A worm shaft drives our rotary table, and this part carries it in the housing. All lengths run outward along the worm from the table's axis.

The shaft has a 9.97 mm journal, with a 14 mm shoulder facing outward at 16. The housing has a 17 H7 bore whose axis lies 1.25 mm below the worm's, ending in a flat face at 43 with two M4 threads, 28 mm apart on a level line through the worm's axis. Oil arrives near the top of that bore at about 27. At 55.5 a 19 mm dial turns with the shaft against your end face, and a wave washer, 16 mm across and 0.8 high when pressed, sits between them.

Thrust is 170 N either way. At assembly the fitter must be able to shift the worm about 0.1 mm towards or away from its wheel, then fix it. The dial needs a zero mark. 1,500 a year.

The offset between the two bores gives the adjustment for nothing: if the sleeve turns in the housing, the worm moves sideways. So the 16.98 mm barrel is eccentric to the 10 mm bore by 1.25 mm. The flange's slots, 4.5 x 7 mm, allow 6 degrees each way, which is 1.25 x sin 6 = 0.13 mm.

It is turned from cast iron bar, a good bearing for a slow, oiled steel journal, with the bore reamed. Offset jaws hold it for the barrel.

The barrel starts at 16, where its end takes the shaft's shoulder. A 5 mm groove round it collects the oil at any setting, and a 2.5 mm hole leads it to the journal. At the outer end a 16.4 mm recess, 0.78 deep, houses the wave washer; thrust passes outside it through the ring of face up to 19 mm. The zero line is cut there, next to the dial.

The model, in CadQuery:

```python
"""Worm sleeve."""

import cadquery as cq

SLIP = 0.02
EDGE = 0.5
TICK_DEEP = 0.2  # 60 degree vee lines on the round faces

PAD = 43
OIL_D = 2.5
SHOULDER = 16
JOURNAL_D = 10
BARREL_D, ECCENTRIC = 17, 1.25  # fitted in H7, below the worm's axis: turning the sleeve sets the mesh
OIL_AT, OIL_W, OIL_GROOVE_D = 28.5, 5, 16  # round the barrel
FLANGE_D, FLANGE_H, FLANGE_T, FLANGE_SCREWS = 38, 20, 6, 28
FLANGE_SLOT_W, FLANGE_SLOT_L = 4.5, 7  # 6 degrees each way move the worm 0.13
DIAL_D = 19
DIAL_TICK = 4.5
SLEEVE_END, END_PLAY = PAD + 12.5, 0.02  # a nut on the shaft, beyond the dial, sets the end play
WAVE_D = 16
WAVE_H = 0.8
WAVE_ROOM, WAVE_AT = WAVE_D + 0.4, SLEEVE_END + END_PLAY - WAVE_H  # thrust passes outside it, on the sleeve's face


def rod(d, z0, z1, y=0):
    return cq.Workplane("XY", origin=(0, y, z0)).circle(d / 2).extrude(z1 - z0)


flange = (
    rod(FLANGE_D, PAD, PAD + FLANGE_T)
    .intersect(
        cq.Workplane("XY", origin=(0, 0, PAD))
        .rect(FLANGE_D + 1, FLANGE_H)
        .extrude(FLANGE_T)
    )
    .cut(
        cq.Workplane("XY", origin=(0, 0, PAD))
        .pushPoints([(-FLANGE_SCREWS / 2, 0), (FLANGE_SCREWS / 2, 0)])
        .slot2D(FLANGE_SLOT_L, FLANGE_SLOT_W, 90)
        .extrude(FLANGE_T)
    )
)

oil_groove = (
    cq.Workplane("XY", origin=(0, -ECCENTRIC, OIL_AT - OIL_W / 2))
    .circle(BARREL_D)
    .circle(OIL_GROOVE_D / 2)
    .extrude(OIL_W)
)
barrel = (
    rod(BARREL_D - SLIP, SHOULDER, PAD, -ECCENTRIC)
    .faces("<Z")
    .edges()
    .chamfer(EDGE)
    .cut(oil_groove)
)

oil_hole = cq.Workplane("XZ", origin=(0, 0, OIL_AT)).circle(OIL_D / 2).extrude(-BARREL_D)
tick = (
    cq.Workplane("XY", origin=(0, DIAL_D / 2, SLEEVE_END - DIAL_TICK))
    .transformed(rotate=(0, 0, -90))
    .polygon(3, 2 * TICK_DEEP)
    .extrude(DIAL_TICK)
)

result = (
    flange.union(barrel)
    .union(rod(DIAL_D, PAD + FLANGE_T, SLEEVE_END))
    .cut(rod(JOURNAL_D, SHOULDER, SLEEVE_END))
    .cut(rod(WAVE_ROOM, WAVE_AT, SLEEVE_END))
    .cut(oil_hole)
    .cut(tick)
)
```
